- One of two equal levers, one each side of a vehicle's steering handle. A gas spring pushes on both to raise the handle, and both stop it when it is right down.
- Datum: the handle's pivot; y up the handle's tube, x to the rear.
- Hub: 20 mm steel, on the pivot axis. The lever lies flat against the 30 mm tube.
- Spring pin: 8 mm, at 44 mm radius, 115° below the x axis. Spring force 500 N, rising when compressed.
- Stop: the lower edge of a fixed 6 mm plate. With the handle down, the edge's middle is at x = 41.4, y = -12.4 and the plate's thickness runs 73° below the x axis.
- Abuse: 200 N on the grip, 840 mm from the pivot, with the handle down.
- 800 a year.

The stop decides the material, not the spring. A person leaning on the lowered handle makes up to 200 x 0.84 = 168 N m. The stop edge pushes along a line only 24 mm from the pivot, so it sees 7.0 kN, or 3.5 kN on each lever. On a contact of 6 x 5 mm that is 117 MPa, which S355 takes without bruising. The spring adds only some 250 to 300 N per lever.

I cut the lever from 5 mm plate. Its heel is a straight edge 13 mm long, drawn square to the plate where the two meet, so it lands flat and has margin on both sides of the 6 mm edge. From there the outline runs round the hub and down to a rounded lobe about the pin.

The hub hole is 20.2 mm, so the lever slides on and is welded there. The pin hole is drilled to 8.2 mm, because the pin bears in it. The plate is flat, so one shape serves both sides. Powder coat follows welding.

The model, in OpenSCAD:

```openscad
// Tiller lever. It lies against the tube on the hub, with y up the tube.

$fn = 96;

SIDES = [-1, 1];  // the heel's upper and lower end
YOKE_FRONT = -165;
NOSE_T = 6;
NOSE_FOOT = 146;
NOSE_X = YOKE_FRONT - NOSE_T;
TILLER_PIVOT = [-192, 110];
TILLER_LEAN = 13;
TILLER_SWING = 60;
TILLER_HUB_D = 20;
STRUT_PIN_D = 8;
// each lever's heel lands under the nose plate
LEVER_T = 5;
LEVER_ARM = 44;
LEVER_WAY = -115;
LEVER_HEEL = 13;
eps = 0.01;

function polar(radius, degrees) = radius * [cos(degrees), sin(degrees)];

function turned(p, degrees) = [
    p[0] * cos(degrees) - p[1] * sin(degrees),
    p[0] * sin(degrees) + p[1] * cos(degrees)
];

function unit(v) = v / norm(v);

function point(corner) = [corner[0], corner[1]];

// The points of an arc that rounds the corner at here, between its neighbours.
function corner_arc(before, here, after, radius) =
    let (
        back = unit(before - here),
        on = unit(after - here),
        half = acos(back * on) / 2,
        centre = here + unit(back + on) * radius / sin(half),
        start = here + back * radius / tan(half) - centre,
        from = atan2(start[1], start[0]),
        sweep = (cross(back, on) < 0 ? 1 : -1) * (180 - 2 * half),
        steps = ceil($fn * abs(sweep) / 360)
    )
    [for (k = [0:steps]) centre + polar(radius, from + sweep * k / steps)];

// Lines through corners [x, y] or [x, y, radius], with an arc in each corner that has a radius.
function rounded_path(corners) =
    let (n = len(corners))
    [for (i = [0:n - 1])
        each len(corners[i]) < 3
            ? [point(corners[i])]
            : corner_arc(
                point(corners[(i + n - 1) % n]),
                point(corners[i]),
                point(corners[(i + 1) % n]),
                corners[i][2]
            )
    ];

lowered = -TILLER_LEAN - TILLER_SWING;
nose = [NOSE_X + NOSE_T / 2, NOSE_FOOT] - TILLER_PIVOT;
heel = [for (side = SIDES) turned(nose + [side * LEVER_HEEL / 2, 0], lowered)];

module lever() {
    difference() {
        linear_extrude(LEVER_T, center = true)
            polygon(rounded_path([
                [-16, 16, 12], [14, 16, 10],
                each heel,
                [8, -26, 10], [-10, -55, 10], [-34, -47, 10], [-16, -10, 20]
            ]));
        cylinder(h = LEVER_T + 2 * eps, d = TILLER_HUB_D + 0.2, center = true);
        translate(polar(LEVER_ARM, LEVER_WAY))
            cylinder(h = LEVER_T + 2 * eps, d = STRUT_PIN_D + 0.2, center = true);
    }
}

lever();
```
